An M12 bolt on the axis holds a feeder's bowl down on its drive plate, through a floor of only 2 mm sheet. Something has to stand under that floor, so that the bolt can't draw it down.

The drive plate's top face is the datum; it is flat and has the M12 thread. The floor's underside is flat over 80 mm in the middle and lies 31.85 mm up, but bowls differ by 1.5 mm either way. Shims, 0.3 mm thick, are at hand for the difference. The floor has a 13 mm hole for the bolt and two 5.5 mm holes, each 15 mm from the axis. A 37 mm washer lies on top of it.

The bolt is tightened to 50 N·m and the whole vibrates at about 130 Hz. 300 a year, indoors.

Bowls leave between 30.35 and 33.35 mm, and shims can only add height. The spacer is therefore as high as the smallest gap, 30.35 mm, and up to ten shims of 0.3 mm make up the rest.

It is a plain ring, turned from aluminium bar, 40 mm across with a 13 mm bore for the M12. At that size it lies well inside the floor's 80 mm flat and backs the whole 37 mm washer, so the sheet is squeezed between two faces and not bent. It also reaches past the two small holes, whose far edges are 17.75 mm from the axis.

At 50 N·m the bolt pulls about 50 / (0.2 × 0.012) = 21 kN. With its edges broken by 0.5 mm the ring bears on some 1,040 mm², so the pressure is 20 MPa. Aluminium carries that easily, and weighs about 92 g where steel would weigh 270.

CAD program (build123d, mm):

```python
"""Centre spacer. Keeps the centre bolt from drawing the floor down."""

import math
from build123d import *

CLEAR = {3: 3.4, 4: 4.5, 8: 9, 12: 13}
WELD_GAP = 0.1
PLATE_R = 150
PLATE_TOP_Z = 225
SPACER_D = 40
SPACER_EDGE = 0.5
CENTRE_SHIMS, CENTRE_SHIM_T = 5, 0.3
SPACER_Z = PLATE_TOP_Z + CENTRE_SHIMS * CENTRE_SHIM_T
SHEET_T = 2
SKIRT_T = 3
SKIRT_TOP_Z = 237
BOWL_IN = PLATE_R + SKIRT_T
FLOOR_SLOPE, FLOOR_FLAT_R = 10, 40
FLOOR_EDGE_R = BOWL_IN - WELD_GAP - SHEET_T * math.sin(math.radians(FLOOR_SLOPE))
FLOOR_RISE = (FLOOR_EDGE_R - FLOOR_FLAT_R) * math.tan(math.radians(FLOOR_SLOPE))
CROWN_Z = SKIRT_TOP_Z + FLOOR_RISE
LOW = (Align.CENTER, Align.CENTER, Align.MIN)

with BuildPart() as spacer:
    Cylinder(SPACER_D / 2, CROWN_Z - SPACER_Z, align=LOW)
    Hole(CLEAR[12] / 2)
    chamfer(spacer.edges().filter_by(GeomType.CIRCLE), SPACER_EDGE)

result = spacer.part
```
